A small mower's front wheel must swivel freely and trail, held from one side only. You are to design the piece between swivel and wheel.

Heights are from the ground, distances from the vertical swivel axis. The wheel is 84 mm across and 40 mm wide. It is centred sideways on that axis, with its axle 42 mm up and 26 mm behind it. Both pins are 8 mm thick with a 12 mm collar. The swivel pin's collar fills the height from 91 to 94 mm, where the chassis begins. The axle pin's collar bears on your piece 25 mm to the side of the wheel's middle. On that side the wheel's hub, 27 mm across, stands out past the tyre to 22 mm from the middle.

Your piece must stay within 65 mm of the swivel axis as it turns. The worst load is 200 N upward on the tread, when the mower drops off a kerb. Expect wet grass and fertiliser. Yearly need: 80,000.

Between the top of the wheel at 84 mm and the chassis at 94 mm there is room for a plate and a collar, not for a moulded beam. So the arm is one strip of DC01 steel, 4 mm thick, stamped and bent in a progressive die, then tumbled and zinc plated against the wet.

The upper limb lies from 87 to 91 mm, 3 mm over the tyre. It turns down with an inside radius of 6 mm, and the leg's inner face stands at 25 mm, 5 mm clear of the tyre and 3 mm clear of the hub.

The leg slants back to the axle and is about 15 mm wide across its slant. At its top the load bends it both ways: 200 × 27 / (15 × 4² / 6) + 200 × 26 / (4 × 15² / 6) = 170 MPa. DC01 yields at around 200 MPa, so the drop must be tested.

Both ends are 18 mm round, with an 8 mm hole for the riveted pin.

The model, in build123d:

```python
"""Caster arm."""

import math
from build123d import *

CASTER_TRAIL = 26
CASTER_R = 42
ARM_T, ARM_W, ARM_Z, ARM_X, ARM_BEND_R = 4, 18, 87, 25, 6
PIN_D = 8


def polar(r, degrees):
    return r * math.cos(math.radians(degrees)), r * math.sin(math.radians(degrees))


def oblong(width, length, x=0, y=0):
    return [(x + a * width / 2, y + b * length / 2) for a, b in ((1, -1), (1, 1), (-1, 1), (-1, -1))]


def outset(points, by, closed=True):
    """An anticlockwise outline with its sides moved outward."""
    out, n = [], len(points)
    for k, p in enumerate(points):
        p, before, after = Vector(p), Vector(points[k - 1]), Vector(points[(k + 1) % n])
        a = (p - before if closed or k else after - p).normalized()
        b = (after - p if closed or k < n - 1 else p - before).normalized()
        way = (a + b) / (1 + a.dot(b))
        out.append((p.X + by * way.Y, p.Y - by * way.X))
    return out


def rounded(points, radii=0, plane=Plane.XY, out=0.0):
    """An anticlockwise polygon with rounded corners, moved outward by out, as a wire."""
    edges, ends, points, n = [], [], outset(points, out), len(points)
    for k, r in enumerate(radii if isinstance(radii, (list, tuple)) else [radii] * n):
        p = Vector(points[k])
        a, b = (Vector(points[k - 1]) - p).normalized(), (Vector(points[(k + 1) % n]) - p).normalized()
        half = math.radians(a.get_angle(b)) / 2
        r = max(r + out * math.copysign(1, b.cross(a).Z), 0.3) if r else 0
        run = r / math.tan(half)
        ends.append((p + a * run, p + (a + b).normalized() * (r / math.sin(half) - r) if r else p, p + b * run, r))
    for k, (start, middle, end, r) in enumerate(ends):
        if r:
            edges.append(Edge.make_three_point_arc(start, middle, end))
        edges.append(Edge.make_line(end, ends[(k + 1) % n][0]))
    return plane * Wire(edges)


def leg_flanks(r, top, eye):
    """Where the leg's two straight edges, from the ends of its top, touch the eye."""
    touches = []
    for s in (-1, 1):
        to = Vector(top[0] + s * r - eye[0], top[1] - eye[1])
        turn = math.degrees(math.atan2(to.Y, to.X) - s * math.acos(r / to.length))
        touches.append(tuple(middle + out for middle, out in zip(eye, polar(r, turn))))
    return touches


r, drop = ARM_W / 2, ARM_Z - ARM_BEND_R
with BuildPart() as arm:
    with BuildSketch(Plane.XY.offset(ARM_Z)):
        Circle(r)
        Rectangle(ARM_X - ARM_BEND_R, ARM_W, align=(Align.MIN, Align.CENTER))
        Circle(PIN_D / 2, mode=Mode.SUBTRACT)
    extrude(amount=ARM_T)
    with BuildSketch(Plane.YZ.offset(ARM_X), mode=Mode.PRIVATE) as leg:
        with Locations((0, drop - 1.5)):
            Rectangle(ARM_W, 3)
        add(Face(rounded([(-r, drop - 3), *leg_flanks(r, (0, drop - 3), (CASTER_TRAIL, CASTER_R)), (r, drop - 3)])))
        with Locations((CASTER_TRAIL, CASTER_R)):
            Circle(r)
            Circle(PIN_D / 2, mode=Mode.SUBTRACT)
    extrude(leg.sketch, ARM_T, dir=(1, 0, 0))
    bend = Face(rounded(oblong(ARM_T, ARM_W, ARM_X + ARM_T / 2), 0, Plane.XY.offset(drop)))
    add(Solid.revolve(bend, 90, Axis((ARM_X - ARM_BEND_R, 0, drop), (0, -1, 0))))

result = arm.part
```
